A robot's head is a hollow shell with an opening for its face. The face needs a support at the middle of the opening's top edge and another at the bottom; one part should serve both.

Sizes count from the head's centre.
- The shell's outside is an ellipsoid, 132 mm in radius and 145 mm in half height, with a 3 mm wall.
- The opening's straight edges lie 72.3 mm above and below.
- The face is 3 mm thick and must end flush with the shell. Its rear layer is 1.3 mm thick and has a notch in the middle of its top and bottom edges, 20.5 mm wide and 3 mm deep.
- A 50 N push on the face is shared by both supports.
- No screw may show outside.
- Double-sided tape holds the face on the supports. Warmed, the face lifts off to change the board behind it.
- The part goes in through the opening.
- 400 a year.

The support is a curved tongue bonded inside the shell, half hidden behind the wall and half standing in the opening as a ledge. Its front follows the shell's inner surface 3 mm down, to let a 3 mm face end flush. The tape lifts the face and the glue behind the wall sinks the ledge, so the glue must be as thick as the tape.

It is 70 mm wide, 18 mm high and 2 mm thick. About 9 mm lies behind the wall, for 600 mm² of bond, and 9 mm forms the ledge. Half the push, 25 N, bends the ledge with 0.23 N·m, or 5 MPa.

A rib 20 mm wide and 3 mm high stands 1.1 mm forward of the ledge. It stops against the opening's edge, which sets the cleat's height during bonding, and then drops into the face's notch to centre it. Before glue is counted, it ends 0.2 mm short of the layer in front. The glue sinks the rib too, and takes its own thickness from the 1.1 mm by which the rib meets the edge and the notch. The tape, and the glue with it, must therefore be thin: 0.2 mm leaves 0.9 mm, but 1 mm foam tape would leave only 0.1 mm.

Nothing on the part sets its place sideways, and the notch leaves the rib only 0.25 mm on each side. A gauge therefore stands in the opening and holds both ribs while the glue sets. It has the face's outline and curve, but notches that fit the ribs closely, and equal shims at both sides centre it. One gauge serves every head. The model still lacks this gauge, the tape and the glue.

The double curve would need a mould for a very small piece. Printing in PA12 needs none, and the part turned over fits the lower edge.

CAD program (CadQuery, mm):

```python
"""Face cleat, drawn at the opening's top edge. Bonded behind that edge, as a ledge for the face. Its rib stops on the edge and keys into the notch in the face's rear layer. A gauge in the opening centres the rib sideways while the glue sets.
The face looks toward +x, z points up, and the head's centre lies at (-31, 0, 1455)."""

import cadquery as cq

HEAD_WALL = 3
HEIGHT = 1600
NECK_X = -31
HEAD_R, HEAD_RISE = 132, 145
HEAD_Z = HEIGHT - HEAD_RISE
FACE_H = 144
FACE_GAP = 0.3
FACE_CLEAT = (70, 18, 3)
WINDOW_T = 1.7
CLEAT_RIB = (20, 3, 0.5)


def prism(z, width, height, radius, length):
    """A bar of rounded section that stands on the plane."""
    return (
        cq.Workplane("YZ", origin=(NECK_X, 0, HEAD_Z + z))
        .rect(width, height)
        .extrude(length)
        .edges("|X")
        .fillet(radius)
    )


def skull(inset):
    return (
        cq.Workplane("XZ", origin=(NECK_X, 0, HEAD_Z))
        .ellipseArc(HEAD_R - inset, HEAD_RISE - inset, 90, 270, startAtCurrent=False)
        .close()
        .revolve(360, (0, 0), (0, 1))
    )


def cleat_rib():
    return prism((FACE_H - CLEAT_RIB[1]) / 2 + FACE_GAP, *CLEAT_RIB, HEAD_R)


cleat = (
    prism(FACE_H / 2, *FACE_CLEAT, HEAD_R)
    .intersect(skull(HEAD_WALL))
    .union(cleat_rib().intersect(skull(WINDOW_T + 0.2)))
    .cut(skull(HEAD_WALL + 2))
)

result = cleat
```
